- Carries two folding blades on a drone's motor, together with a separate cover plate.
- Datum: the motor's top face and axis. The face is 25.4 mm across, with four M3 threads on an 18 mm circle and a 6 mm shaft stub 4 mm high.
- Blade pivots lie 22 mm either side of the axis. Each is a 5 mm sleeve through hub and cover, clamped by an M3 cap screw. Its head, 3 mm high on a 0.5 mm washer, sits on the motor's side and must clear the motor.
- Blade root: 20 mm across and 17 mm wide at the neck. With its washers and float it needs 9 mm between hub and cover.
- The blades must fold at least 90° either way, and then be stopped.
- At 4,850 rpm each blade pulls outward with about 1 kN and lifts 28 N, about 175 mm beyond its pivot; torque peaks at 1.7 N m.
- Rain and dust; 1,200 a year.

Hub and cover share each blade's pull, about 500 N apiece. Lift tips the blade, which adds up to 28 x 175 / 12 = 410 N to the hub. Round the pivot the hub is 17 mm wide and 3 mm thick, less the 5 mm hole. That leaves 36 mm² and about 25 MPa. Pressure on the sleeve is 910 / (5 x 3) = 61 MPa. Both are low for 6061-T6, so 3 mm is enough.

A round neck lifts the plate 4 mm off the motor. The pivot screw's head and washer take 3.5 mm of that, so they clear it.

Four 6 mm posts, 9 mm high, set the gap to the cover. The motor's own screws run through them, so no other fastener is needed. The posts also stop the blades, at about 114° of fold.

I mill it from solid: posts, outline and every hole in one set-up, which keeps the pivots true to the shaft's bore, then the neck from the other side. Anodising keeps the weather off.

The model, in build123d:

```python
"""Propeller hub."""

import math
from build123d import *

HUB_PCD = 18
PIVOT_R = 22
HUB_NECK = 4
HUB_T = 3
HUB_POST = 6
ROOT_T = 7
HUB_GAP = ROOT_T + 2
BLADE_SLEEVE_D = 5


def sin(angle):
    return math.sin(math.radians(angle))


def cos(angle):
    return math.cos(math.radians(angle))


def on_circle(d, count=4, start=45):
    return [(d / 2 * cos(start + 360 * k / count), d / 2 * sin(start + 360 * k / count)) for k in range(count)]


def level(z):
    return Plane.XY.offset(z)


HUB_SCREWS = on_circle(HUB_PCD)
HUB_BOSS = 25.4
HUB_END_R = 8.5
HUB_WAIST = 13
HUB_PIVOTS = [(PIVOT_R, 0), (-PIVOT_R, 0)]
HUB_HOLE = 3.2
SHAFT_D = 6


def hub_outline():
    with BuildSketch() as plan:
        SlotCenterToCenter(2 * PIVOT_R, HUB_WAIST)
        Circle(HUB_BOSS / 2)
        with Locations(*HUB_PIVOTS):
            Circle(HUB_END_R)
        fillet(plan.vertices(), 3.5)
    return plan.sketch


deck = HUB_NECK + HUB_T
with BuildPart() as hub:
    Cylinder(HUB_BOSS / 2, HUB_NECK, align=(Align.CENTER, Align.CENTER, Align.MIN))
    with BuildSketch(level(HUB_NECK)):
        add(hub_outline())
    extrude(amount=HUB_T)
    with BuildSketch(level(deck)):
        with Locations(*HUB_SCREWS):
            Circle(HUB_POST / 2)
    extrude(amount=HUB_GAP)
    with Locations(level(deck + HUB_GAP)):
        with Locations(*HUB_SCREWS):
            Hole(HUB_HOLE / 2)
        with Locations(*HUB_PIVOTS):
            Hole(BLADE_SLEEVE_D / 2)
        Hole(SHAFT_D / 2)  # pilot on the motor's shaft

result = hub.part
```
